The last gear of a hobby servo also carries the customer's horn. Datum: its axis, z = 0 at the teeth's lower face. A 7-tooth pinion, module 0.393, 25°, its teeth 1.78 modules thick at the pitch circle and 1.19 high above it, drives it 22:7 from 5.7 mm toward +x, between z −0.25 and 4.13. A 1.0 mm steel shaft, its top 1.8 mm flatted 0.2 deep on the side that faces +x at mid-travel, reaches up to z 3.9 and must turn with it. A fixed sleeve, bore 5.16, outside 6.4, spans z 4.15 to 6.0. Round it the ceiling is at 4.98, with 30° stops hanging to 4.2, centred 47.5° either side of +x; they must end travel at 95° each way. The room is 9.5 mm across. Horns have 21 teeth, 4.7 mm over and 4.3 under, a 2 mm screw, and turn above z 6.0. Loads: 0.147 N m, with 14.7 N sideways or 45 N down at the horn. Make 500,000 a year.

Gear, journal, stop lug and spline are one acetal moulding, so nothing can slip between teeth and spline. The teeth are 4.05 mm wide for 0.147 / 0.00432 = 34 N.

A 5.1 mm collar runs in the sleeve and ends at z 6.3, which lifts the horn 0.3 mm clear of the cover. The spline stands 3 mm above it, round a 1.6 mm pilot for the screw.

The stops' far edges leave 235° free. Travel takes 190° of that, so the lug is 45° wide. It passes outside the sleeve with 0.1 mm to spare.

The bore is round at the bottom, where the shaft bends most, and a D above, 0.04 mm tight on the flat. It ends at z 3.9, so a downward push goes straight into the shaft's tip.

Solid, the wheel would sink as it cools. I core it from below to leave a rim of about 1 mm, a hub and three spokes. The spokes are sunk 0.25 mm and carry the gates.

CAD program (CadQuery, mm):

```python
"""Output gear."""

from math import acos, cos, pi, radians, sin, sqrt, tan
import cadquery as cq

UPPER_SEAM = 15.2
EDGE = 0.12
LEAD_IN, INSIDE_R = 0.3, 0.3
OUTPUT_X, PIN_X = -5.6, 0.1
MOTOR_X = 5.7
TURRET_TOP = 26.1
TURRET_T = 1.02
TURRET_CEILING = TURRET_TOP - TURRET_T
SLEEVE_D = 6.4  # brings the output's bearing down to its teeth
DECK_TOP = UPPER_SEAM
STAGES = [(10, 58, MOTOR_X - PIN_X), (9, 38, PIN_X - OUTPUT_X), (9, 30, PIN_X - OUTPUT_X), (7, 22, PIN_X - OUTPUT_X)]
MODULES = [2 * centres / (pinion + wheel) for pinion, wheel, centres in STAGES]
PRESSURE_ANGLE = 25
FORMS = [(1.88, 1.3, 0.66), (1.93, 1.3, 0.71), (1.8, 1.24, 0.75), (1.78, 1.19, 0.7)]
ROOT_ROUND = 0.3  # in modules
BACKLASHES, TIP_CLEARANCE = [0.05, 0.03, 0.03, 0.03], 0.05  # the first stage has room for its nylon to swell
FACES = [0.7, 0.9, 1.85, 4.05]  # of the wheels
WHEEL_GAPS = [0.4, 0.35, 0.25]  # wider than end play and tilt together
FIRST_Z = DECK_TOP + 0.45
SECOND_Z = FIRST_Z + FACES[0] + WHEEL_GAPS[0]
THIRD_Z = SECOND_Z + FACES[1] + WHEEL_GAPS[1]
OUTPUT_Z = THIRD_Z + FACES[2] + WHEEL_GAPS[2]
GATE_RADII = [2.8, 3.4, 2.2, 2.2]  # a ring of pin gates under each wheel, clear of its thrust face
GATES, GATE_D, GATE_PIP_H = 3, 0.5, 0.15
DIMPLE_DEPTH = 0.25
SPLINE_D, SPLINE_TOP, SPLINE_NOSE = 4.7, 29.4, 0.6
SPLINE_ROOT_D, SPLINE_TEETH = 4.3, 21  # for the 21-tooth horns of the 9 g class
COLLAR_D, COLLAR_TOP = 5.1, 26.4
OUTPUT_LIFT = 0.1
HORN_PILOT_D, HORN_PILOT_DEPTH = 1.6, 4.6  # for a 2 mm thread-forming horn screw
LUG_R, LUG_ARC, LUG_PLAY = 4.5, 45, 0.1
HUB_D, RIM_D, WEB_T, SPOKE_W = 3.2, 5.6, 1.3, 1.2
SHAFT_ENTRY = 3.9  # how far the potentiometer's shaft enters until it bottoms
SHAFT_PRESS, FLAT_PRESS = 0.01, 0.04  # on its diameter, and on its flat
POT_SHAFT_D, POT_FLAT, POT_FLAT_L = 1.0, 0.2, 1.8


def polar(radius, angle):
    return radius * cos(angle), radius * sin(angle)


def level(z):
    """A workplane at a height, facing up."""
    return cq.Workplane("XY", origin=(0, 0, z))


def sector(plane, inner, outer, middle, arc):
    """Part of a ring about the origin."""
    start, mid, end = [radians(middle + k * arc / 2) for k in (-1, 0, 1)]
    return (
        plane.moveTo(*polar(inner, start))
        .threePointArc(polar(inner, mid), polar(inner, end))
        .lineTo(*polar(outer, end))
        .threePointArc(polar(outer, mid), polar(outer, start))
        .close()
    )


def flatted_shaft(plane, press=0.0, flat_press=0.0):
    """The D section that keys the output gear to the potentiometer."""
    radius = (POT_SHAFT_D - press) / 2
    flat = POT_SHAFT_D / 2 - POT_FLAT - flat_press
    half_chord = sqrt(radius**2 - flat**2)
    return plane.moveTo(flat, half_chord).threePointArc((-radius, 0), (flat, -half_chord)).close()


def teeth(plane, module, count, thickness, tip, mate_tip):
    """Involute teeth with round roots; thickness, tip and the mate's tip are in modules at the pitch circle, and a tooth points along +x."""
    alpha, involute = radians(PRESSURE_ANGLE), lambda a: tan(a) - a
    pitch_r = module * count / 2
    base_r, tip_r, root_r = pitch_r * cos(alpha), pitch_r + tip * module, pitch_r - mate_tip * module - TIP_CLEARANCE
    start_r = root_r + ROOT_ROUND * module
    half = lambda r: thickness / count + involute(alpha) - involute(acos(min(base_r / r, 1)))
    radii = [start_r + (tip_r - start_r) * (k / 5) ** 1.3 for k in range(6)]
    step = 2 * pi / count
    outline = plane.moveTo(*polar(start_r, -half(start_r)))
    for a in (k * step for k in range(count)):
        rising, falling = ([polar(r, a + side * half(r)) for r in radii] for side in (-1, 1))
        outline = (
            outline.spline(rising[1:], includeCurrent=True)
            .threePointArc(polar(tip_r, a), falling[-1])
            .spline(falling[-2::-1], includeCurrent=True)
            .threePointArc(polar(root_r, a + step / 2), polar(start_r, a + step - half(start_r)))
        )
    return outline.close()


def wheel_teeth(plane, stage):
    """A stage's wheel, with a tooth on +x."""
    module, (pinion_tooth, pinion_tip, wheel_tip) = MODULES[stage], FORMS[stage]
    return teeth(plane, module, STAGES[stage][1], pi - pinion_tooth - BACKLASHES[stage] / module, wheel_tip, pinion_tip)


def gate_pip():
    """What a pin gate leaves on the floor of its dimple."""
    return cq.Solid.makeCone(GATE_D / 2, (GATE_D + EDGE) / 2, GATE_PIP_H, pnt=cq.Vector(0, 0, DIMPLE_DEPTH - GATE_PIP_H))


face, collar, top = FACES[3], COLLAR_TOP - OUTPUT_Z, SPLINE_TOP - OUTPUT_Z
gear = wheel_teeth(level(0), 3).extrude(face)

# Journal, and the stop lug that runs round its sleeve
gear = gear.union(level(face).circle(COLLAR_D / 2).extrude(collar - face))
lug = sector(level(face), SLEEVE_D / 2 + LUG_PLAY, LUG_R, 180, LUG_ARC)
gear = gear.union(lug.extrude(TURRET_CEILING - LUG_PLAY - OUTPUT_LIFT / 2 - OUTPUT_Z - face))

# Spline for the horn, with a rounded nose
pitch = 2 * pi / SPLINE_TEETH
form = ((SPLINE_ROOT_D, -0.38), (SPLINE_D, -0.16), (SPLINE_D, 0.16), (SPLINE_ROOT_D, 0.38))
envelope = level(collar).circle(SPLINE_D / 2 + EDGE / 2).extrude(top - collar).faces(">Z").edges().fillet(SPLINE_NOSE)
spline = (
    level(collar)
    .polyline([polar(d / 2, (k + part) * pitch) for k in range(SPLINE_TEETH) for d, part in form])
    .close()
    .extrude(top - collar)
    .intersect(envelope)
)
gear = (
    gear.union(spline)
    .faces(">Z")
    .workplane(origin=(0, 0, top))
    .cskHole(HORN_PILOT_D, HORN_PILOT_D + 2 * LEAD_IN, 90, depth=HORN_PILOT_DEPTH)
)

# Cored from below, round a hub; three sunk spokes brace it and carry the gates
spokes = (
    level(DIMPLE_DEPTH)
    .polarArray(GATE_RADII[3], 0, 360, GATES)
    .box(RIM_D / 2, SPOKE_W, face, centered=(True, True, False))
)
groove = (
    level(0)
    .circle(RIM_D / 2)
    .circle(HUB_D / 2)
    .extrude(face - WEB_T)
    .faces(">Z")
    .edges()
    .fillet(INSIDE_R)
    .cut(spokes)
)
pip = gate_pip()
pips = level(0).polarArray(GATE_RADII[3], 0, 360, GATES).eachpoint(lambda loc: pip.moved(loc))
gear = gear.cut(groove).union(pips)

# The bore is round where the shaft bends most and a D above; its floor stands on the shaft's tip
radius, round_part = (POT_SHAFT_D - SHAFT_PRESS) / 2, SHAFT_ENTRY - POT_FLAT_L + EDGE
gear = (
    gear.cut(flatted_shaft(level(0), SHAFT_PRESS, FLAT_PRESS).extrude(SHAFT_ENTRY))
    .cut(level(0).circle(radius).extrude(round_part))
    .cut(cq.Workplane(obj=cq.Solid.makeCone(radius + EDGE, radius, LEAD_IN)))
    .cut(cq.Workplane(obj=cq.Solid.makeCone(radius, radius - POT_FLAT - EDGE, LEAD_IN, pnt=cq.Vector(0, 0, round_part))))
)

result = gear
```
